The edge ring of a steriliser's lid holds the seal and joins the lid's conical shell. Heights are from the vessel's sealing face, with the lid shut.

The shell's inner face slopes at 17° and rests on the ring from 185 to 194 mm radius, where it is 14.6 mm high. The silicone seal's heel fills 196 to 204 mm radius up to 10 mm, swells outward to 204.6 mm radius at 7.5 mm height, and must snap in and out by hand. Its lip reaches inward to 187 mm, no higher than 3 mm, and steam has to get above it. Metal must not touch the sealing face while the seal is squeezed 1.8 mm. At 212 mm radius a 4 mm switch plunger can stand 4.5 mm high, and the lid may swing over it sideways. A cover leaves 221 mm of radius. Steam is at 2.3 bar and 126 °C; 2,000 a year.

Seal and shell meet this ring within a few millimetres of each other, so it is turned from 304, and the seal groove is finished after the shell has been welded on and has pulled the ring.

The groove is 8 mm wide at its mouth and 8.8 mm at its top. That one-sided dovetail holds the heel without glue. Inside it the underside steps up to 5 mm, which leaves at least 2 mm over the lip for steam to enter and press it down.

Outside the groove the underside is 1.5 mm above the sealing face, so the seal takes the squeeze and the metal stays clear. From 213 mm radius it slopes up to 5 mm at the edge: a lid swung across low meets the 4.5 mm plunger with a ramp and pushes it down.

The top carries a 17° seat that matches the shell. The 436 mm outside diameter leaves 3 mm to the cover.

CAD program (CadQuery, mm):

```python
"""Lid rim."""

from math import radians, tan
import cadquery as cq

BORE = 370
RIM_D, RIM_GAP, RIM_TOP, RIM_LAND, GROOVE, DOVETAIL = 436, 1.5, 14, 5, (196, 204, 10), 0.8  # section
RIM_RAMP = (5, 3.5)  # rides over the lid switch if the lid is swung low
DOME_SLOPE = 17
RIM_SEAT = RIM_TOP + (GROOVE[0] - BORE / 2) * tan(radians(DOME_SLOPE))
RIM_SECTION = [
    (BORE / 2, RIM_LAND),
    (GROOVE[0], RIM_LAND),
    (GROOVE[0], GROOVE[2]),
    (GROOVE[1] + DOVETAIL, GROOVE[2]),
    (GROOVE[1], RIM_GAP),
    (RIM_D / 2 - RIM_RAMP[0], RIM_GAP),
    (RIM_D / 2, RIM_GAP + RIM_RAMP[1]),
    (RIM_D / 2, RIM_TOP - 1),
    (RIM_D / 2 - 1, RIM_TOP),
    (GROOVE[0], RIM_TOP),
    (BORE / 2, RIM_SEAT),
]


result = cq.Workplane("XZ").polyline(RIM_SECTION).close().revolve(360, (0, 0, 0), (0, 1, 0))
```
